In a closed robot wrist, a bundle of cables 18 mm across passes 14 mm above a hot servo motor and must be kept from its heat and from rubbing on it. The motor's side lies 65 mm from its axis, is flat for 20 mm to each side of the middle, and then rounds off into a 45° bevel that lies 64 mm from the axis; two M5 threads in that flat stand 50 and 150 mm from the mounting face. The bundle crosses midway between them, at right angles to the motor's axis. 1,500 motors a year need this protection.

With 14 mm between motor and cables, only a thin sheet fits. Bare aluminium gives off little radiant heat, so the part is of 1.5 mm 5052 sheet, which also bends well, and it stays unpainted.

It is 120 mm long, to take in both threads, and has a 5.5 mm hole 50 mm to each side of its middle. The screw heads then stand at the ends, clear of the bundle that crosses between them. The flat part is 56 mm wide. Beyond it, an 18 mm wing on each side is bent down by 45°. The wings follow the motor's bevelled corners at a distance of about 1.8 mm, widen the cover to some 84 mm, and stiffen the sheet. A laser and two bends make it, with no tool to pay for.

The part in build123d (millimetres):

```python
"""Heat shield. Lies between the motor and the cables.

x runs along the motor's axis, from a point 100 mm from its mounting face; z counts outward from the motor's flat side.
"""

import math
from typing import NamedTuple
from build123d import *

class Screws(NamedTuple):
    """A screwed joint. Its plane is the joint face, with z toward the heads."""
    plane: Plane
    m: int
    length: int
    grip: float
    points: tuple
    sink: float = 0  # height of the counterbore over the head's seat
    dowels: tuple = ()
    pin: tuple = (8, 16)  # the dowels' diameter and length
    driven: bool = False  # their holes go right through, so that they can be seen or driven in from the heads' side
    well: float = 0  # diameter of the counterbore, if not the standard one
    slotted: int = 0  # the last dowel only clocks the joint, in a slot: 1 in the piece that the screws pass, -1 in the tapped one

    def on(self, plane):
        return self._replace(plane=plane)


class Motor(NamedTuple):
    side: int
    length: int
    flange: int
    pilot: int
    m: int
    pcd: int
    shaft: int
    shank: tuple  # of its pinion: diameter and length
    pin: int
    bearing: tuple
    seal: tuple  # the shaft's lip seal, DIN 3760: outside and width
    plug: tuple  # length, width, height, and its screws' thread and length
    kg: float


def polar(r, angle, start=(0, 0)):
    return start[0] + r * math.cos(math.radians(angle)), start[1] + r * math.sin(math.radians(angle))


def shifted(plane, x=0, y=0, z=0):
    return Plane(plane.from_local_coords((x, y, z)), plane.x_dir, plane.z_dir)


def belt_arcs(circles, inset=0):
    """Centre, radius, first and last angle of each arc of a belt laid anticlockwise round circles (x, y, r)."""
    leave = [math.degrees(math.atan2(b[1] - a[1], b[0] - a[0]) - math.acos((a[2] - b[2]) / math.dist(a[:2], b[:2])))
             for a, b in zip(circles, (*circles[1:], circles[0]))]
    return [(c[:2], c[2] - inset, leave[k - 1], leave[k - 1] + (leave[k] - leave[k - 1]) % math.copysign(360, c[2]))
            for k, c in enumerate(circles)]


def belt(circles, inset=0):
    """That belt as a wire; a negative radius makes a hollow corner."""
    if len(circles) == 1:
        return Wire.make_circle(circles[0][2] - inset, Plane((*circles[0][:2], 0)))
    arcs, edges = [[polar(r, t, c) for t in (a, (a + b) / 2, b)] for c, r, a, b in belt_arcs(circles, inset)], []
    for arc, after in zip(arcs, arcs[1:] + arcs[:1]):
        edges += [Edge.make_three_point_arc(*arc), Edge.make_line(arc[2], after[0])]
    return Wire(edges)


SLOT_PLAY = 2  # a dowel's slot is this much longer than wide
CLEAR = {3: 3.2, 4: 4.5, 5: 5.5, 6: 6.6, 8: 9, 10: 11, 12: 13.5, 16: 17.5, 24: 26}
SINK = {5: 10, 6: 11, 8: 15, 10: 18, 12: 20, 16: 26, 24: 48}
LONG = Motor(130, 280, 13, 110, 8, 145, 30, (22, 50), 6, (62, 16), (47, 7), (44, 40, 24, 4, 30), 16)
SHORT = LONG._replace(length=205, kg=12)
SHIELD, SHIELD_T, SHIELD_WING = (120, 56), 1.5, 18
SHIELD_SCREWS = Screws(Plane((0, -SHORT.side / 2, 100), (0, 0, 1), (0, -1, 0)), 5, 8, SHIELD_T, ((-50, 0), (50, 0)))


def outline(points):
    """A face inside corners (x, y); a third number rounds the corner, or chamfers it if negative."""
    edges, ends = [], []
    for before, corner, after in zip((points[-1], *points), points, (*points[1:], points[0])):
        at, size = Vector(corner[:2]), corner[2] if len(corner) > 2 else 0
        a, b = (Vector(before[:2]) - at).normalized(), (Vector(after[:2]) - at).normalized()
        half = math.radians(a.get_angle(b)) / 2
        leg = size / math.tan(half) if size > 0 else -size
        ends.append((at + a * leg, at + (a + b).normalized() * size * (1 / math.sin(half) - 1) if size > 0 else None, at + b * leg))
    for (start, middle, end), (following, _, _) in zip(ends, ends[1:] + ends[:1]):
        if (end - start).length > 1e-6:
            edges.append(Edge.make_line(start, end) if middle is None else Edge.make_three_point_arc(start, middle, end))
        if (following - end).length > 1e-6:
            edges.append(Edge.make_line(end, following))
    return Face(Wire(edges))


def turned(profile, plane=Plane.XY):
    """The solid that a profile of (radius, z) sweeps about the plane's z."""
    return plane * Solid.revolve(Plane.XZ * outline(profile), 360, Axis.Z)


def prism(plane, circles, z0, z1, inset=0):
    return Solid.extrude(plane.offset(z0) * Face(belt(circles, inset)), plane.z_dir * (z1 - z0))


def point_of(d):
    """The height of a 140 degree drill's point."""
    return d / 2 * math.tan(math.radians(20))


def cut(*solids):
    add(list(solids), mode=Mode.SUBTRACT)


def drilled(plane, points, profile):
    tool = turned(profile)
    return [shifted(plane, *p) * tool for p in points]


def sink_d(screws):
    return screws.well or SINK[screws.m]


def dowel_depth(screws):
    return screws.pin[1] / 2 + 1


def dowel_slot(screws):
    """The mouth of the last dowel's slot, with y toward the first dowel, or toward the pilot's centre where there is only one."""
    *_, first, last = (screws.plane.from_local_coords(p) for p in ((0, 0), *screws.dowels))
    out = -screws.slotted * screws.plane.z_dir
    return Plane(last, (first - last).cross(out), out)


def dowel_holes(screws, side):
    through = screws.driven and side > 0
    r, depth = screws.pin[0] / 2, screws.grip + screws.sink + 1 if through else dowel_depth(screws)
    profile = [(0, -1), (r, -1), (r, depth), (r - 0.1, depth), (r - 0.1, depth + 0.5), (0, depth + 0.5 + point_of(2 * r - 0.2))]
    holes = drilled(screws.plane, screws.dowels, [(x, side * z) for x, z in profile])
    if side == screws.slotted:
        sighted = through and len(holes) == 1  # a lone dowel needs a shallow slot only, and is seen through the hole behind it
        slot = prism(dowel_slot(screws), ((0, -SLOT_PLAY / 2, r), (0, SLOT_PLAY / 2, r)), -(dowel_depth(screws) if sighted else depth), 1)
        holes[-1] = slot + holes[-1] if sighted else slot
    return holes


def clear_holes(*joints):
    """The side of screwed joints that the screws pass, with counterbores and dowel holes."""
    tools = []
    for screws in joints:
        r, top = CLEAR[screws.m] / 2, screws.grip + screws.sink + 1
        head = [(r, screws.grip), (sink_d(screws) / 2, screws.grip), (sink_d(screws) / 2, top)] if screws.sink else [(r, top)]
        tools += drilled(screws.plane, screws.points, [(0, -1), (r, -1), *head, (0, top)]) + dowel_holes(screws, 1)
    cut(*tools)


half, t, slant = SHIELD[1] / 2, SHIELD_T, SHIELD_T * math.tan(math.radians(22.5))
under = [polar(SHIELD_WING, -45, (half, 0)), (half, 0, t)]
over = [(half + slant, t, 2 * t), polar(t, 45, under[0])]
with BuildPart() as shield:
    with BuildSketch(Plane.YZ):
        add(outline(over + under + [(-x, *rest) for x, *rest in reversed(over + under)]))
    extrude(amount=SHIELD[0] / 2, both=True)
    clear_holes(SHIELD_SCREWS.on(Plane.XY))

result = shield.part
```
